A sensor's metal cup has to be connected to its circuit board, so that it can screen the circuit. This part makes that connection; we need 20,000 a year.

Use the board's top face and the sensor's axis as datums. The board is 0.8 mm thick, with two 0.7 mm plated holes 7.5 mm from the axis and 1.4 mm apart. A slot 3 mm wide leads outward through a plastic skirt, up to 1.9 mm above the board. Beyond it, a gap from 10.85 to 11.2 mm radius runs up between plastic and cup. At 2.36 mm height the cup's rim begins to curl inward at 1.5 mm inside radius, over a rounded plastic shoulder, and the gap between them narrows to 0.11 mm at the top of the curl. The rim is rolled after this part is in place.

Contact must last through compressor vibration from -40 to 100 °C, without wires or screws.

The rolled rim can make the contact itself if something thin lies under it. I use phosphor bronze strip, 0.15 mm thick and 2 mm wide, which fits the 0.35 mm gap beside the plastic and keeps some spring. It is blanked and bent in a progressive die, then tinned.

Two prongs, 0.6 mm wide and 1.2 mm long, enter the board's holes. They locate the tab and keep it from turning, and 0.4 mm shows below for solder. The strip then bends outward, crosses the slot with 0.5 mm free on each side, and bends up along the cup's wall. Both bends have a 0.5 mm inside radius, over three thicknesses, so the strip does not crack.

The tip goes in straight. Rolling the rim folds it 70 degrees over the shoulder and pinches it there, so the permanent joint also holds the contact.

CAD program (CadQuery, mm):

```python
"""Earth tab. Two prongs locate it in the board, the leg runs up the cup's wall, and the rolled rim pinches the tip on the plastic shoulder.

z = 0 is the board's top face. x = 0 is at the prongs, 7.5 mm from the sensor's axis, and +x points away from that axis.
"""

from math import cos, radians, sin
import cadquery as cq

CUP_D = 23.8
CUP_H = 13.3
RIM_T = 0.7
RIM_R = 2.2
FLOOR_Z = 1.7
RECESS_DEPTH = 1.15
RIM_BORE_D = CUP_D - 2 * RIM_T
BASE_T = 3
DIAPHRAGM_T = 0.45
GAP = 0.02
ELECTRODE_T = 0.01
BOARD_T = 0.8
BOARD_LIFT = 1.6  # clear height under the board
TAB_T, TAB_W, TAB_X, TAB_RISE, TAB_R, TAB_FOLD = 0.15, 2, 7.5, 0.3, 0.5, 70
PRONG_W = 0.6
PRONG_L = 1.2
FLANGE_D = RIM_BORE_D - 0.1
CELL_Z = FLOOR_Z + RECESS_DEPTH
GLASS_T = GAP + 2 * ELECTRODE_T
BASE_Z = CELL_Z + DIAPHRAGM_T + GLASS_T
CONNECTOR_Z = BASE_Z + BASE_T
BOARD_TOP = BOARD_LIFT + BOARD_T
FLANGE_H, CURL_R = CUP_H - RIM_T - CONNECTOR_Z, RIM_R - RIM_T
TAB_BEND, TAB_FOLD_R = TAB_R + TAB_T / 2, CURL_R - TAB_T / 2  # radii of the strip's middle
TAB_ARM = (FLANGE_D - TAB_T) / 2 - TAB_X - 2 * TAB_BEND
TAB_LEG, TAB_TIP = FLANGE_H - CURL_R - BOARD_TOP - TAB_RISE - 2 * TAB_BEND, radians(TAB_FOLD) * TAB_FOLD_R
folded = True

half_t = TAB_T / 2
arm_end = TAB_BEND + TAB_ARM
arm_z = TAB_RISE + TAB_BEND
leg_x = arm_end + TAB_BEND
leg_z = arm_z + TAB_BEND
leg_top = leg_z + TAB_LEG

# the strip's side view, up its inner face
profile = (
    cq.Workplane("XZ")
    .moveTo(-half_t, 0)
    .lineTo(-half_t, TAB_RISE)
    .radiusArc((TAB_BEND, arm_z + half_t), TAB_R + TAB_T)
    .lineTo(arm_end, arm_z + half_t)
    .radiusArc((leg_x - half_t, leg_z), -TAB_R)
    .lineTo(leg_x - half_t, leg_top)
)
if folded:
    fold_x, angle = leg_x - TAB_FOLD_R, radians(TAB_FOLD)
    inner_r = CURL_R - TAB_T
    profile = (
        profile
        .radiusArc((fold_x + inner_r * cos(angle), leg_top + inner_r * sin(angle)), -inner_r)
        .lineTo(fold_x + CURL_R * cos(angle), leg_top + CURL_R * sin(angle))
        .radiusArc((leg_x + half_t, leg_top), CURL_R)
    )
else:
    profile = (
        profile
        .lineTo(leg_x - half_t, leg_top + TAB_TIP)
        .lineTo(leg_x + half_t, leg_top + TAB_TIP)
        .lineTo(leg_x + half_t, leg_top)
    )

# and back down its outer face
strip = (
    profile
    .lineTo(leg_x + half_t, leg_z)
    .radiusArc((arm_end, arm_z - half_t), TAB_R + TAB_T)
    .lineTo(TAB_BEND, arm_z - half_t)
    .radiusArc((half_t, TAB_RISE), -TAB_R)
    .lineTo(half_t, 0)
    .close()
    .extrude(TAB_W / 2, both=True)
)

prongs = (
    cq.Workplane("XY")
    .rarray(1, TAB_W - PRONG_W, 1, 2)
    .rect(TAB_T, PRONG_W)
    .extrude(-PRONG_L)
)

result = strip.union(prongs)
```
